This is the socket in a robot's nose: it holds two charging contacts and a distance sensor. Measure from the middle of its flat back.

- Support behind: M4 threads 45 to each side, 4 up.
- Contacts: copper, 30 x 16 x 3, with M5 studs to the rear; 18 to each side, 6 down. They carry 50 A at 24 V, and the dock presses each with 20 N.
- Sensor: 50 x 9 x 10, 11.2 up, looking forward. M3 screws enter from behind, 9 to each side; its plug is in the middle.
- Clear window: 72 x 9.6 x 2, 0.5 in front of the sensor.
- Body opening: 79.6 x 39.6. The body's skin curves at 240 radius about an upright axis 221 behind the back.

Contacts must never touch each other or turn. Paper dust collects here. 2,000 a year.

Fifty amps beside paper dust call for an insulator that resists heat and flame, hence PA6 with 30 % glass, V0 grade. So many details in one piece suit a mould with two halves. The block is therefore an open box with all pockets facing forward.

It is 78 x 38, which leaves 0.8 mm to the body's opening, with walls of 2.5. Its mouth is cut to 239.5 radius to follow the skin. Ears at the back, 104 across, take the M4 screws.

A 2 mm divider parts contacts from sensor. Two ribs between the contacts stand 2 mm higher than the copper; they keep the plates apart and stop them turning. Contacts and sensor lie on seats 0.3 high, so they clear the fillets in the corners. Two ledges hold the window 0.5 mm off the sensor. Nothing in the block keeps it there, and a gap of 0.5 to 0.6 mm runs all round it, through which paper dust would get behind it. It is therefore glued in with a bead of neutral-cure silicone that fills this gap along its whole edge. This is done once the sensor is screwed down; to change the sensor, cut the bead and lay a new one. Draft is 0.7 degrees on the deep walls.

The model, in CadQuery:

```python
"""Port block. An insulating box, open toward +Z: the contacts lie under its divider, the obstacle sensor over it.

The origin is the middle of its back, with X to the side and Y up. Names in _Y and _Z are places in the robot, to the side and up from
the ground; the middle of the back lies at the height SPLIT_Z.
"""

import cadquery as cq

BODY_R = 240
SPLIT_Z = 68
PORT_W = 78
PORT_H = 38
PORT_R = 4
PORT_X, PORT_WALL, PORT_DIVIDER_Z, PORT_SCREW_Y, PORT_SCREW_Z = 221, 2.5, 73, 45, 72
PORT_FILLET, PORT_RELIEF = PORT_WALL / 2, 0.3  # the floor is sunk round the seats of contacts and sensor, so that these clear its fillets
CONTACT, CONTACT_Y, CONTACT_Z = (30, 16, 3), 18, 62
EYE = (50, 9, 10)
EYE_Z = 79.2
EYE_SCREW_Y = 9
CLEAR = {3: 3.4, 4: 4.5, 5: 5.5}  # ISO 273 medium
SIDES = (1, -1)


def level(z):
    return cq.Workplane("XY", origin=(0, 0, z))


def rounded(width, height, radius):
    return cq.Sketch().rect(width, height).vertices().fillet(radius)


def rib_ends(x, y, length, top):
    """Picks the edges where a pair of upright ribs at +-x runs into the walls."""

    def pick(edge):
        c = edge.Center()
        return abs(abs(c.x) - x) < 1.05 and length / 4 < abs(c.y - y) < length / 2 + 0.5 and 2 < c.z < top + 0.1

    return pick


def ear_joint(edge):
    """Picks the edges where the ears meet the sides of the box, but for those on the back."""
    c = edge.Center()
    return abs(abs(c.x) - PORT_W / 2) < 0.5 and abs(c.y - (PORT_SCREW_Z - SPLIT_Z)) < 9 and 1 < c.z < PORT_WALL + 0.1


depth, floor = BODY_R - 0.5 - PORT_X, PORT_WALL - PORT_RELIEF
contact_y, eye_y, divider_y = CONTACT_Z - SPLIT_Z, EYE_Z - SPLIT_Z, PORT_DIVIDER_Z - SPLIT_Z

block = level(0).placeSketch(rounded(PORT_W, PORT_H, PORT_R)).extrude(depth, taper=0.7)
ears = (
    level(0)
    .pushPoints([(0, PORT_SCREW_Z - SPLIT_Z)])
    .placeSketch(rounded(2 * PORT_SCREW_Y + 14, 16, 4))
    .extrude(PORT_WALL, taper=1)
)
block = block.union(ears).edges().filter(ear_joint).fillet(PORT_FILLET)

# pockets
inner = PORT_H / 2 - PORT_WALL
for low, high in ((-inner, divider_y - 1), (divider_y + 1, inner)):
    pocket = (
        level(floor)
        .pushPoints([(0, (low + high) / 2)])
        .placeSketch(rounded(PORT_W - 2 * PORT_WALL, high - low, PORT_R - PORT_WALL))
        .extrude(depth, taper=-0.7)
        .faces("<Z")
        .edges()
        .fillet(PORT_FILLET)
    )
    block = block.cut(pocket)

# ledges for the window, which a bead of silicone holds and seals along its whole edge
ledge_x, ledge_length, ledge_height = EYE[0] / 2 + 4, EYE[1] + 3, PORT_RELIEF + EYE[2] + 0.5
ledges = (
    level(floor)
    .pushPoints([(s * ledge_x, eye_y) for s in SIDES])
    .rect(2, ledge_length)
    .extrude(ledge_height, taper=0.7)
)
block = (
    block.union(ledges)
    .edges()
    .filter(rib_ends(ledge_x, eye_y, ledge_length, floor + ledge_height))
    .fillet(PORT_FILLET / 2)
)

# two ribs part the contacts and keep them from turning
rib_width = CONTACT_Y - CONTACT[0] / 2 - 0.2 - 1
rib_x, rib_length, rib_height = 1 + rib_width / 2, CONTACT[1] + 6, PORT_RELIEF + CONTACT[2] + 2
ribs = (
    level(floor)
    .pushPoints([(s * rib_x, contact_y) for s in SIDES])
    .rect(rib_width, rib_length)
    .extrude(rib_height, taper=1)
)
block = (
    block.union(ribs)
    .edges()
    .filter(rib_ends(rib_x, contact_y, rib_length, floor + rib_height))
    .fillet(PORT_FILLET / 2)
)

# seats
contact_seats = (
    level(floor)
    .pushPoints([(s * CONTACT_Y, contact_y) for s in SIDES])
    .placeSketch(rounded(CONTACT[0] - 2, CONTACT[1] - 2, 1))
    .extrude(PORT_RELIEF)
)
eye_seat = (
    level(floor)
    .pushPoints([(0, eye_y)])
    .placeSketch(rounded(EYE[0] - 2, EYE[1] - 3, 1))
    .extrude(PORT_RELIEF)
)
block = block.union(contact_seats).union(eye_seat)

# the mouth follows the body
body = cq.Workplane("XZ", origin=(0, 0, -PORT_X)).circle(BODY_R - 0.5).extrude(PORT_H, both=True)
block = block.intersect(body)

for y, z, d in ((PORT_SCREW_Y, PORT_SCREW_Z, 4), (CONTACT_Y, CONTACT_Z, 5), (EYE_SCREW_Y, EYE_Z, 3)):
    holes = level(-1).pushPoints([(s * y, z - SPLIT_Z) for s in SIDES]).circle(CLEAR[d] / 2).extrude(depth + 2)
    block = block.cut(holes)

# the sensor's plug
block = block.cut(cq.Workplane("XY").box(9, 7, 2 * PORT_WALL + 1).translate((0, eye_y, 0)))

result = block
```
